Please design the first link of a robot arm, from its lift to its elbow. Datum: elbow axis, y toward the lift, z 0 on top of the elbow's upper bearing.

- Elbow: two bearings, 37 mm outside, 7 mm high, 1.5 mm apart, bonded into seats 0.03 mm wider with retaining compound. A flange turns below at z −16.5.
- Belt wheel on the elbow: 59.1 mm over the belt, up to z 7.9. It reaches down to z −1.9 outside 45 mm diameter.
- Motor deck: lies at z 9, M3 screws at x ±29, y 62, 150 and 215. The motor's axis is at y 200 and slides 5 mm in, 1.5 mm out. Its pinion has a 16.1 mm flange down to z −2.8 and a hub to z −7.3. Three motor screws on 15 mm radius are tightened from below.
- Lift: supports the link at z −7, M4 threads at x ±24, y 250 and 271; a wall stands at y 280.5.

Beyond the elbow hang 15 N, up to 250 mm out. 200 a year.

The link must be stiff and house a belt drive, so it is an open tray 66 mm wide and 16 mm high, closed by the deck. It is milled from 6061-T6 and anodised.

The floor is 4 mm thick. Side walls are 2.5 mm round the wheel, which leaves 0.9 mm beside the belt, and 4 mm toward the lift. There the load gives 15 N x 0.49 m = 7.4 N m, or about 15 MPa.

Both bearings bear on a 1.5 mm lip between their seats. The second seat is bored from the other side, zeroed on the lip's bore. A 43 mm boss rises inside the hollow wheel to z −0.5. Without it the floor would hold only 4 mm of the upper bearing.

A 17 mm wide window lets the pinion slide with its motor, and 7 mm holes admit the key.

CAD program (OpenSCAD, mm):

```openscad
// Upper arm.

$fn = 96;
eps = 0.01;

SLACKEN = 5;
TIGHTEN = 1.5;
ELBOW_MOTOR = [0, 200];
ELBOW_WINDOW = 17;
SEAT_BOSS_D = 43;
BEARING_D = 37;
BEARING_H = 7;
LIP_T = 1.5;
NOSE_Z = -2 * BEARING_H - LIP_T;
SEAT_D = BEARING_D + 0.03;
DECK_Z = 9;
TRAY_WALL = 2.5;
ROOT_WALL = 4;
KEY_D = 7;
ARM_W = 66;
ARM_L = 280;
ARM_Z = -7;
ELBOW_D = 74;
NOSE_TOP = 2.5;
NOSE_STEP = 2.5;
FLOOR_T = 4;
DECK_SCREW_D = 3;
ARM_SCREW_CLEARANCE = 4.5;

function around(r, n, start = 0) =
    [for (k = [0 : n - 1]) let (a = start + 360 * k / n) r * [cos(a), sin(a)]];

function both_sides(spots) = [for (p = spots) for (s = [1, -1]) [s * p.x, p.y]];

FLAT_HOLES = around(15, 3, 90);
ARM_HOLES = both_sides([[24, 250], [24, 271]]);
ARM_BOSSES = both_sides([[29, 62], [29, 150], [29, 215]]);

function unit(v) = v / norm(v);

// The arc that rounds corner b between its neighbours a and c.
function corner_arc(a, b, c, r, steps = 16) =
    let (
        u = unit(a - b),
        v = unit(c - b),
        half = acos(u * v) / 2,
        centre = b + unit(u + v) * r / sin(half),
        from = b + u * r / tan(half) - centre,
        start = atan2(from.y, from.x),
        sweep = sign(v.x * u.y - v.y * u.x) * (180 - 2 * half)
    )
    [for (k = [0 : steps]) let (t = start + sweep * k / steps) centre + r * [cos(t), sin(t)]];

// An outline through corners [x, y, radius].
module outline(corners) {
    n = len(corners);
    xy = [for (c = corners) [c.x, c.y]];
    polygon([for (i = [0 : n - 1])
        each corners[i].z > 0
            ? corner_arc(xy[(i + n - 1) % n], xy[i], xy[(i + 1) % n], corners[i].z)
            : [xy[i]]]);
}

module symmetric(half) {
    outline(concat(half,
        [for (i = [len(half) - 1 : -1 : 0]) [-half[i].x, half[i].y, half[i].z]]));
}

module disc(d, z0, z1) {
    translate([0, 0, z0]) cylinder(d = d, h = z1 - z0);
}

// The way of something round that slides with a motor, away from the belt's wheel.
module motor_slot(width) {
    hull()
        for (y = [-SLACKEN, TIGHTEN])
            translate([0, y]) circle(d = width);
}

module link_plan(width, length) {
    circle(d = width);
    translate([-width / 2, 0]) square([width, length]);
}

// A bearing seat on each side of the lip, a window for the pinion's hub,
// and the holes through which a key tensions the belt.
module joint_holes(motor, window) {
    disc(SEAT_D, -BEARING_H, DECK_Z + eps);
    disc(SEAT_D, NOSE_Z - eps, NOSE_Z + BEARING_H);
    disc(BEARING_D - 4, NOSE_Z - eps, DECK_Z + eps);
    translate(motor) {
        translate([0, 0, NOSE_Z])
            linear_extrude(DECK_Z - NOSE_Z) motor_slot(window);
        for (p = FLAT_HOLES)
            translate(p) disc(KEY_D, NOSE_Z, DECK_Z);
    }
}

wall = ARM_W / 2 - TRAY_WALL;
root = ARM_W / 2 - ROOT_WALL;
before = [wall, root, root];
bosses = [for (i = [0 : 2])
    let (x = ARM_BOSSES[2 * i].x, y = ARM_BOSSES[2 * i].y)
    each [[before[i], y - 11, 6], [x - 4, y - 4, 4], [x - 4, y + 4, 4], [root, y + 11, 6]]];

module arm() {
    difference() {
        union() {
            difference() {
                union() {
                    translate([0, 0, ARM_Z])
                        linear_extrude(DECK_Z - ARM_Z) link_plan(ARM_W, ARM_L);
                    disc(ELBOW_D, NOSE_Z + NOSE_STEP, NOSE_TOP);
                    disc(ELBOW_D - 2, NOSE_Z, NOSE_TOP);
                }
                // room for wheel, belt and pinion
                translate([0, 0, ARM_Z + FLOOR_T])
                    linear_extrude(DECK_Z - ARM_Z) {
                        symmetric(concat([[wall, 0, 0]], bosses, [[root, ARM_L - 3, 3.5]]));
                        circle(wall);
                    }
            }
            disc(SEAT_BOSS_D, ARM_Z, -0.5);
        }
        joint_holes(ELBOW_MOTOR, ELBOW_WINDOW);
        for (p = ARM_BOSSES)
            translate(p) disc(DECK_SCREW_D, ARM_Z - eps, DECK_Z + eps);
        for (p = ARM_HOLES)
            translate(p) disc(ARM_SCREW_CLEARANCE, ARM_Z - eps, ARM_Z + FLOOR_T + eps);
    }
}

arm();
```
